We need a lid for the battery bay of a toy quadcopter, opened by hand for every charge. Heights are from the floor, y from the rotors' centre with the nose toward -y.

The frame's opening runs from y -5 to 18 above z 23, and a tab 9 wide reaches back into it to y -3.3. The lid continues the body, whose width is taken at z 17.5: 29.7 wide with its crown at z 32.3 in front, 31.2 and z 33 at the rear. Below, the frame offers edges at z 17.5, x ±13.45, each between ribs 5.4 apart centred on y 5. The right edge can be reached by a fingernail from outside. A foam pad 8 square and 3 thick, at y 5, sits between lid and cell; the cell's top is at z 26.7. The pad should be squeezed by 1 and pushes back with about 1 N. Propeller blades sweep above z 34. Quantity: 200,000 a year.

It opens at every charge, so the catches must bend without wearing out. I mould it in ABS with a 1 mm wall and two legs that reach down to the edges at z 17.5.

Each leg is 5 wide, 1 thick and 8.8 long, with a square barb that must give by 0.55. The strain is 1.5 × 1 × 0.55 / 8.8² = 1.1%. Barbs pass their edges by 0.15, which covers moulding scatter. The tips narrow, so they find their way between the ribs before the lid meets the frame.

Pressing in the right barb lets the pad lift that side, and a fingernail nick 3.65 long in the right edge helps. Two ribs 1.1 thick end at z 28.7; they stiffen the roof and give the pad its 1 mm squeeze. The outline is 0.1 inside the opening, with 0.25 play beside the tab. One forked slide, drawn to the rear, clears the slots between legs and skirts.

CAD program (build123d, mm):

```python
"""Battery hatch."""

import functools
import math
from build123d import *

SEAM = 17.5  # height of the seam between the body's halves, and of the frame's edges that the barbs catch
WALL = 0.9
HATCH_WALL = 1
GAP = 0.1  # play between mouldings
DRAFT = 0.6
SEAM_DRAFT = 1.5
BARB = 0.55
LEAD_IN = 30
BARB_ROOM = 0.15  # how far the barbs pass the frame's edges
NOSE_Y = -21.5
FRONT_Y = -9
REAR_Y = 18
FRONT_ROWS = [(NOSE_Y, 14.2, 13.1, 12.8, 2.3), (FRONT_Y, 14.7, 14.6, 14.2, 2.5)]
MIDDLE_ROWS = [FRONT_ROWS[-1], (5, 15.3, 15.2, 14.7, 2.8), (REAR_Y, 15.6, 15.5, 14.8, 3.1)]
LEG_T = 1
CELL_H = 8.3
CELL_Z = SEAM + WALL
BAY_HALF = (13.5, 14.1)
HATCH_Y, HATCH_Z, TAB_W, TAB_Y, TAB_PLAY = -5, 23, 9, -3.3, 0.25
LATCH_Y, LATCH_W, LATCH_X, LATCH_ROOT_X, LATCH_ROOT_Z, LATCH_TIP_Z = 5, 5, 13.35, 11.9, 26.2, 15  # one leg on each side
LATCH_CHAMFER = 1.2
PAD_T = 3
PAD_SQUEEZE = 1
PAD_TOP = CELL_Z + CELL_H + PAD_T - PAD_SQUEEZE
PAD_RIB_PITCH, PAD_RIB_T = 5, 1.1  # two ribs across the hatch stiffen it and carry the pad
NICK_Y, NICK_L, NICK_H = -1.2, 4, 0.8  # for a fingernail, in the hatch's right edge


def tan(degrees):
    return math.tan(math.radians(degrees))


def arch(half, rise, full):
    """Half a rounded-square outline, from +x to -x. It leans in from its ends by the seam's draft."""
    lean, steps = tan(SEAM_DRAFT) * abs(rise), 12
    points = []
    for k in range(steps + 1):
        c, s = math.cos(math.pi * k / steps), math.sin(math.pi * k / steps)
        r = (abs(c) ** full + abs(s) ** full) ** (-1 / full)
        points.append(Vector((half - lean * r * s) * r * c, rise * r * s))
    speed = math.pi / steps
    ends = [Vector(-lean, rise) * speed, Vector(-lean, -rise) * speed]
    return Edge.make_spline(points, ends, parameters=list(range(steps + 1)), scale=False)


def section(half, up, down, full, side=0, past=0):
    """A cross section: whole, or its upper (1) or lower (-1) half, which may run on past the seam."""
    full_up, full_down = full if isinstance(full, tuple) else (full, full)
    upper, lower = arch(half, up, full_up), arch(half, -down, full_down)
    if not side:
        return Face(Wire([upper, lower]))
    corners = [(-half, 0), (-half, -side * past), (half, -side * past), (half, 0)] if past else [(-half, 0), (half, 0)]
    return Face(Wire([upper if side > 0 else lower, *(Edge.make_line(a, b) for a, b in zip(corners, corners[1:]))]))


def row_at(rows, y):
    """The fuselage's row at y, between or beyond the given ones."""
    a, b = next(((a, b) for a, b in zip(rows, rows[1:]) if y <= b[0]), rows[-2:])
    return tuple(p + (q - p) * (y - a[0]) / (b[0] - a[0]) for p, q in zip(a, b))


def stretch(rows, y0, y1):
    """The same skin from y0 to y1."""
    return [row_at(rows, y0), *(r for r in rows[1:-1] if y0 < r[0] < y1), row_at(rows, y1)]


def across(y, lean=0):
    """The plane across the fuselage at y, with its origin on the seam."""
    return Plane(origin=(0, y, SEAM), x_dir=(1, 0, 0), z_dir=(0, -1, tan(lean)))


def hull(rows, inset=0, side=0, past=0):
    """The fuselage's skin through rows as a solid. The ends of a half lean in, for draft."""
    leans = [side * DRAFT, *[0] * (len(rows) - 2), -side * DRAFT]
    faces = [across(y, lean) * section(half - inset, up - inset, down - inset, full, side, past) for (y, half, up, down, full), lean in zip(rows, leans)]
    return Solid.make_loft([f.outer_wire() for f in faces])


def prism(corners, z0, z1, taper=DRAFT, radius=0):
    """An outline in plan, drawn from z0 to z1 and narrowing on the way."""
    with BuildPart() as block:
        for z in (z0, z1):
            with BuildSketch(Plane.XY.offset(z)) as plan:
                Polygon(*corners, align=None)
                shrink = abs(z - z0) * tan(taper)
                if shrink:
                    offset(amount=-shrink, kind=Kind.INTERSECTION)
                if radius:
                    fillet(plan.vertices(), radius - shrink)
        loft(ruled=True)
    return block.part


def oblong(x0, x1, y0, y1):
    return [(x0, y0), (x1, y0), (x1, y1), (x0, y1)]


def fin(corners, plane, thickness):
    """An outline on a plane, given a thickness to both sides."""
    with BuildPart() as blade:
        with BuildSketch(plane):
            Polygon(*corners, align=None)
        extrude(amount=thickness / 2, both=True)
    return blade.part


def hatch_plan(inset=0, tab_play=0):
    """The hatch's outline from above, with the notch for the frame's tab."""
    front, tab, half, rear = HATCH_Y + inset, TAB_Y + inset, TAB_W / 2 + tab_play, REAR_Y - inset
    return [(-18, front), (-half, front), (-half, tab), (half, tab), (half, front), (18, front), (18, rear), (-18, rear)]


def latch_outline(thicker=0):
    """The left leg of the hatch, as (x, z): it leans out from the roof to a square barb under the frame's wall."""
    catch, crest, face, root = SEAM - BARB_ROOM, LATCH_X + BARB + GAP + thicker, LATCH_X + thicker, LATCH_ROOT_X + thicker
    ramp_z = LATCH_TIP_Z + (BARB + GAP + 0.3) / tan(LEAD_IN)
    return [(crest, PAD_TOP + 1), (crest, LATCH_ROOT_Z), (root + 0.25, LATCH_ROOT_Z), (root + 0.05, LATCH_ROOT_Z - 0.3), (face, catch), (crest, catch), (crest, ramp_z), (face - 0.3, LATCH_TIP_Z),
            (LATCH_X - LEG_T + 0.05, LATCH_TIP_Z), (LATCH_X - LEG_T, catch), (LATCH_ROOT_X - LEG_T, LATCH_ROOT_Z), (LATCH_ROOT_X - LEG_T - 0.3, PAD_TOP + 1)]


def hatch_leg():
    """Its pointed end finds the way between the bay's ribs before the hatch meets the frame."""
    half, tip, top = LATCH_W / 2, LATCH_W / 2 - LATCH_CHAMFER, PAD_TOP + 1
    root = half + (top - SEAM) * tan(DRAFT)
    side_view = [(-root, top), (-half, SEAM - BARB_ROOM), (-tip, LATCH_TIP_Z), (tip, LATCH_TIP_Z), (half, SEAM - BARB_ROOM), (root, top)]
    with BuildPart() as leg:
        for way in (-1, 1):
            with BuildSketch(Plane.XZ.offset(-LATCH_Y - way * (root + 0.1))):
                Polygon(*latch_outline(-way * half * tan(DRAFT)), align=None)
        loft(ruled=True)
        add(fin([(LATCH_Y + y, z) for y, z in side_view], Plane.YZ, 2 * REAR_Y), mode=Mode.INTERSECT)
        add(hull(MIDDLE_ROWS, HATCH_WALL / 2, 1, SEAM - LATCH_TIP_Z + 1), mode=Mode.INTERSECT)
    return leg.part


def hatch_nick():
    return prism(oblong(-18, -12, NICK_Y - NICK_L / 2, NICK_Y + NICK_L / 2), HATCH_Z - 1, HATCH_Z + NICK_H, 10)


@functools.cache
def make_hatch():
    """It snaps straight down. To open it, press the right barb in: the pad lifts that side, and the left barb swings free."""
    rows = stretch(MIDDLE_ROWS, FRONT_Y, REAR_Y + 1)
    with BuildPart() as room:
        add([hull(rows, HATCH_WALL, 1, 1), hatch_nick()])
        with Locations((0, LATCH_Y)), GridLocations(0, PAD_RIB_PITCH, 1, 2):
            add(prism(oblong(-BAY_HALF[0], BAY_HALF[0], -PAD_RIB_T / 2, PAD_RIB_T / 2), 33, PAD_TOP), mode=Mode.SUBTRACT)
    with BuildPart() as hatch:
        add(hull(rows, 0, 1))
        add(room.part, mode=Mode.SUBTRACT)
        add(prism(hatch_plan(GAP, TAB_PLAY), HATCH_Z, 35), mode=Mode.INTERSECT)
        add([hatch_leg(), hatch_leg().mirror(Plane.YZ)])
    return hatch.part


result = make_hatch()
```
